Design a propeller blade for the two rotors of a toy quadcopter that turn anticlockwise seen from above. Each rotor has two blades; 800,000 a year.

The blade swings on a vertical 2.4 mm peg, 6 mm from the rotor axis, in a gap 2.7 mm high between hub plates 6.8 mm wide. A block in the hub ends 3.8 mm inboard of the peg, and the blade must swing about 100° each way past it. The rotor should measure about 108 mm across; a guard can be fitted 63 mm from the axis, but the quadcopter carries its two guards on the other two rotors, so these run bare. The arm's top lies 6.9 mm below the middle of the gap.

Hovering takes 0.25 N per rotor at about 6,500 rpm; full throttle is 0.4 N at 8,000. Blades hit walls, furniture and sometimes fingers, and must neither snap nor cut.

Hitting things is normal duty here, so I choose polypropylene: it bends where a stiffer plastic would snap, and it is light, about 0.5 g a blade. Injection moulding gives the twisted shape in one shot.

From peg to tip it is 48 mm, which makes the 108 mm rotor. In plan it is widest, 13.1 mm, about 12 to 15 mm from the peg, and narrows to 6.1 at the tip. The pitch falls from 20° to 17° toward the tip, where the air comes faster. The section has 6.6 to 6.9 % camber, is 1.3 mm thick and has a round nose. Its trailing edge is kept at 0.7 mm measured upright, 0.6 square to the skin, so that it fills in the mould and is not sharp. The tip's corners are rounded.

The eye is 6 mm across and 2.5 thick, so it clears the hub's block by 0.8 mm and has 0.2 mm of play. It runs out onto the blade in a point, which spreads the 10 N pull of the spin.

The model, in CadQuery:

```python
"""Blade CCW. x runs from the peg's axis to the tip, z up from the arm's top."""

import math
import cadquery as cq

SIDES = (1, -1)
PLAY = 0.1
PEG_D = 2.4
HUB_Z = 4.2
HUB_T = 1.4
PLATE_Z = 8.3
BLADE_L = 48
BLADE_ROOT_D = 6.0
BLADE_ROOT_T = 2.5
BLADE_NECK = 4.2
BLADE_BLEND = 10.5
BLADE_Z = (HUB_Z + HUB_T + PLATE_Z) / 2
BLADE_T, BLADE_TIP_R, CAMBER = 1.3, 1.8, 0.075
AEROFOIL = ((0.04, 0.6), (0.14, 0.9), (0.33, 1), (0.62, 0.93), (0.85, 0.82), (1, 0.55))
BLADE_STATIONS = range(3, BLADE_L + 1, 3)
LEADING_EDGE = ((3, 2.6), (6, 3.9), (9, 5.1), (12, 5.3), (BLADE_L, 2.9))
TRAILING_EDGE = ((3, -2.6), (6, -4), (9, -6.3), (12, -7.8), (15, -8), (BLADE_L, -3.2))
BLADE_PITCH = ((3, 6), (9, 16), (12, 19), (15, 20), (BLADE_L, 17))
BLADE_DROP = ((3, -0.1), (15, -0.3), (27, -1), (BLADE_L, -2.8))


def tan(angle):
    return math.tan(math.radians(angle))


def between(table, x):
    """The value at x in a table of (x, value)."""
    (x0, a), (x1, b) = next(pair for pair in zip(table, table[1:]) if x <= pair[1][0])
    return a + (b - a) * (x - x0) / (x1 - x0)


def level(z):
    return cq.Workplane("XY", origin=(0, 0, z))


def pilot(d, z0, z1, lead=0.3):
    """A cored hole with a lead-in at its mouth z0."""
    profile = [(0, z0), (d / 2 + lead, z0), (d / 2, z0 + math.copysign(lead, z1 - z0)), (d / 2, z1), (0, z1)]
    return cq.Workplane("XZ").polyline(profile).close().revolve(360, (0, 0, 0), (0, 1, 0))


def on_blade(x, share, hand, lift=0.0):
    """A point (y, z) of the section at x: at this share of the chord from the nose, so far over the camber line."""
    lead, trail, pitch = (between(table, x) for table in (LEADING_EDGE, TRAILING_EDGE, BLADE_PITCH))
    y, bow = lead + (trail - lead) * share, CAMBER * (lead - trail) * (4 * share * (1 - share) - 0.5)
    return hand * y, BLADE_Z + between(BLADE_DROP, x) + y * tan(pitch) + bow + lift


hand = 1

radius, half = BLADE_ROOT_D / 2, BLADE_ROOT_T / 2
# The eye, which runs out onto the blade in a point
root = (
    level(BLADE_Z - half)
    .moveTo(-radius, 0)
    .threePointArc((-radius * math.sqrt(0.5), radius * math.sqrt(0.5)), (0, radius))
    .lineTo(BLADE_NECK, radius)
    .tangentArcPoint((BLADE_BLEND, 0), relative=False)
    .mirrorX()
    .extrude(BLADE_ROOT_T)
)
for side in SIDES:
    slope = [(BLADE_NECK, BLADE_Z + side * half), (BLADE_BLEND, BLADE_Z + side * 0.4), (BLADE_BLEND, BLADE_Z + side * half)]
    root = root.cut(cq.Workplane("XZ").polyline(slope).close().extrude(60, both=True))

sections = []
for x in BLADE_STATIONS:
    upper, lower = ([on_blade(x, share, hand, side * thick * BLADE_T / 2) for share, thick in AEROFOIL] for side in SIDES)
    outline = [*upper[::-1], on_blade(x, 0, hand), *lower]
    sections.append(cq.Workplane("YZ", origin=(x, 0, 0)).spline(outline).close().val())
part = cq.Workplane(obj=cq.Solid.makeLoft(sections))

# Round corners of the tip
for (_, y), side in ((LEADING_EDGE[-1], 1), (TRAILING_EDGE[-1], -1)):
    centre = (BLADE_L - BLADE_TIP_R, hand * (y - side * (BLADE_TIP_R - 0.3)))
    corner = (
        level(-5)
        .moveTo(*centre)
        .hLineTo(BLADE_L + 1)
        .vLineTo(hand * side * 10)
        .hLineTo(centre[0])
        .close()
        .extrude(20)
        .cut(level(-5).moveTo(*centre).circle(BLADE_TIP_R).extrude(20))
    )
    part = part.cut(corner)

part = part.union(root).cut(pilot(PEG_D + 2 * PLAY, BLADE_Z + half, BLADE_Z - half, 0.2))

result = part
```
